The upper end of a twin-tube damper needs a body that guides the rod, holds the seals and closes both tubes. Datum: the top end of the pressure tube; positive is outwards.

- The pressure tube is 27 mm inside and 30 mm outside; it is located and clamped here.
- The outer tube has a 35.2 mm bore, opening to 36 mm from +6.5 mm. A 32 x 2 O-ring seals there.
- A closing washer holds the part down at +16 mm.
- The 12 mm rod runs in a pressed bush, 14 mm outside and 10 mm long. Outside it comes a 22 mm rod seal, 7 mm long, ending at the washer.
- Oil that passes the bush must drain to the reservoir between the tubes, so that the seal sees no high pressure.
- A rubber stop strikes the inner face at −6 mm with 3 kN. Rebound pressure is 185 bar.
- Annual quantity: 50,000.

Rod, bush and seal must share one axis, so their seats are bored in a single chucking. The body is turned from free-cutting 11SMnPb30 bar; oil and seals protect it.

A 27.04 mm spigot presses 6 mm into the pressure tube, and the step to 32 mm clamps the tube's end. That 32 mm waist leaves 1.6 mm to the outer tube as a way down for oil. The head is 35.9 mm across. Its groove, 32.8 mm at the floor, squeezes the 2 mm O-ring by 0.4 mm.

Between bush and seal lies a 17 mm oil room. One 2 mm radial hole drains it into the reservoir, below the O-ring. The hole sits low, so 0.8 mm of metal remains under the seal's seat; a thinner skin could tear into the oil. The seal's pocket is 7.5 mm deep, 0.5 mm more than the seal.

CAD program (FreeCAD, mm):

```python
"""Rod guide. Its inner face is at z = 0 and z points outwards, so the datum, the pressure tube's top end, is at z = 6."""

import FreeCAD as App
import Part
from FreeCAD import Vector

EDGE, PRESS = 0.5, 0.04  # usual chamfer; interference of the press fits
BORE = 27
GUIDE_D, GUIDE_L, GUIDE_SPIGOT, GUIDE_WAIST_D, GUIDE_HEAD = 35.9, 22, 6, 32, 6.5
BEARING_D, BEARING_L, BEARING_Z, OIL_ROOM_D, DRAIN_D = 14, 10, 1.5, 17, 2  # wrapped bush, ISO 3547
DRAIN_WALL = 0.8  # between the drain and the floor of the seal's seat
SEAL_D = 22
SEAL_ROOM = 7.5
GLAND_D = 32.8
GLAND_W = 2.65
GLAND_Z = GUIDE_L - GUIDE_HEAD / 2
OIL_ROOM_Z = BEARING_Z + BEARING_L + EDGE
DRAIN_Z = GUIDE_L - SEAL_ROOM - DRAIN_WALL - DRAIN_D / 2

profile = [
    # outside, from the spigot up to the head and its gland
    (BEARING_D / 2, 0),
    ((BORE + PRESS) / 2 - EDGE, 0),
    ((BORE + PRESS) / 2, EDGE),
    ((BORE + PRESS) / 2, GUIDE_SPIGOT),
    (GUIDE_WAIST_D / 2, GUIDE_SPIGOT),
    (GUIDE_WAIST_D / 2, GUIDE_L - GUIDE_HEAD),
    (GUIDE_D / 2, GUIDE_L - GUIDE_HEAD),
    (GUIDE_D / 2, GLAND_Z - GLAND_W / 2),
    (GLAND_D / 2, GLAND_Z - GLAND_W / 2),
    (GLAND_D / 2, GLAND_Z + GLAND_W / 2),
    (GUIDE_D / 2, GLAND_Z + GLAND_W / 2),
    (GUIDE_D / 2, GUIDE_L),
    # inside, from the seal's seat down through the oil room to the bearing
    (SEAL_D / 2 + EDGE, GUIDE_L),
    (SEAL_D / 2, GUIDE_L - EDGE),
    (SEAL_D / 2, GUIDE_L - SEAL_ROOM),
    (OIL_ROOM_D / 2, GUIDE_L - SEAL_ROOM),
    (OIL_ROOM_D / 2, OIL_ROOM_Z),
    (BEARING_D / 2 + EDGE, OIL_ROOM_Z),
    (BEARING_D / 2, OIL_ROOM_Z - EDGE),
]
outline = Part.makePolygon([Vector(r, 0, z) for r, z in profile + profile[:1]])
guide = Part.Face(outline).revolve(Vector(0, 0, 0), Vector(0, 0, 1), 360)

# drains the oil room into the reservoir
drain = Part.makeCylinder(DRAIN_D / 2, GUIDE_D, Vector(0, 0, DRAIN_Z), Vector(1, 0, 0))

result = guide.cut(drain)
Part.show(result)
```
